- Job: floor and rear wall of a tracked robot's welded hull. 30 a year.
- Datum: rear wall's outer face, middle plane, floor's underside.
- Side plates: inner faces 200 mm either side of the middle. The nose plate meets the floor 902 mm forward; the deck's underside is 275.3 mm up.
- The floor carries 66 kg of batteries, 165 to 495 mm forward, over rough ground.
- Rear wall units, as thread size at (sideways, up), left positive: M22 at (-40, 178), (130, 228), (40, 178), (40, 238); M20 at (-88, 238); M50 vents at (-22, 242) and (0, 93).
- A camera mast hangs on four M8 screws at -186 and -130 sideways, 178 and 256 up. A 9.5 mm pad is welded inside the wall there.
- Rain, mud, stones from below.

Floor and rear wall meet at a corner that stones can hit from below. I'd rather have a bend there than a weld, so both are one sheet of 5052, which bends and welds well. It is 6.35 mm thick, laser-cut flat and bent once to an inside radius of 10 mm.

The sheet is 400.1 mm wide and fits between the side plates, so each long seam is a plain corner weld. The floor stops at 902 mm and the wall at 275.3 mm, where nose and deck take over.

The seven panel holes are cut with the outline, 0.5 mm over their threads. The upper vent's hole ends 8 mm below the deck, which leaves metal for that seam. The mast's four holes are tapped M8 right through the wall. Alone it would give about five threads; with the pad behind it there are nearly 16 mm to screw into. Wall and pad are drilled 6.8 mm and tapped in one pass, after the pad is welded in: threads cut apart would not line up, and the screws would jam.

The part in CadQuery (millimetres):

```python
"""Belly. x is forward, y left, z up. The rear wall's outer face lies at x = -562, the middle plane at y = 0 and the floor's underside at z = 112."""

import cadquery as cq

T6 = 6.35
T8 = 7.94
T13 = 12.7

HULL_Y = 208
HULL_REAR = -562
FLOOR_Z = 112
DECK_Z = 400
HULL_IN = HULL_Y - T8
DECK_UNDER = DECK_Z - T13
HULL_BEND = 10
FLOOR_SEAM = 340
REAR_HOLES = {"isolator": (22.5, -40, 290), "stop": (22.5, 130, 340), "charge": (22.5, 40, 290), "camera": (22.5, 40, 350), "mast": (20.5, -88, 350), "vent": (50.5, -22, 354), "inlet": (50.5, 0, 205)}  # d, y, z
MAST_SCREW_D = 8
MAST_SCREWS = [(-186, 290), (-186, 368), (-130, 290), (-130, 368)]  # y, z


def rear_discs(d, *centres):
    """Discs through the rear wall, at centres (y, z)."""
    return cq.Workplane("YZ", origin=(HULL_REAR, 0, 0)).pushPoints(centres).circle(d / 2).extrude(T6)


belly = (
    cq.Workplane("XZ")
    .polyline([
        (HULL_REAR, DECK_UNDER),
        (HULL_REAR, FLOOR_Z),
        (FLOOR_SEAM, FLOOR_Z),
        (FLOOR_SEAM, FLOOR_Z + T6),
        (HULL_REAR + T6, FLOOR_Z + T6),
        (HULL_REAR + T6, DECK_UNDER),
    ])
    .close()
    .extrude(HULL_IN, both=True)
    .edges(cq.selectors.NearestToPointSelector((HULL_REAR, 0, FLOOR_Z)))
    .fillet(HULL_BEND + T6)
    .edges(cq.selectors.NearestToPointSelector((HULL_REAR + T6, 0, FLOOR_Z + T6)))
    .fillet(HULL_BEND)
)
for d, y, z in REAR_HOLES.values():
    belly = belly.cut(rear_discs(d, (y, z)))
belly = belly.cut(rear_discs(MAST_SCREW_D, *MAST_SCREWS))

result = belly
```
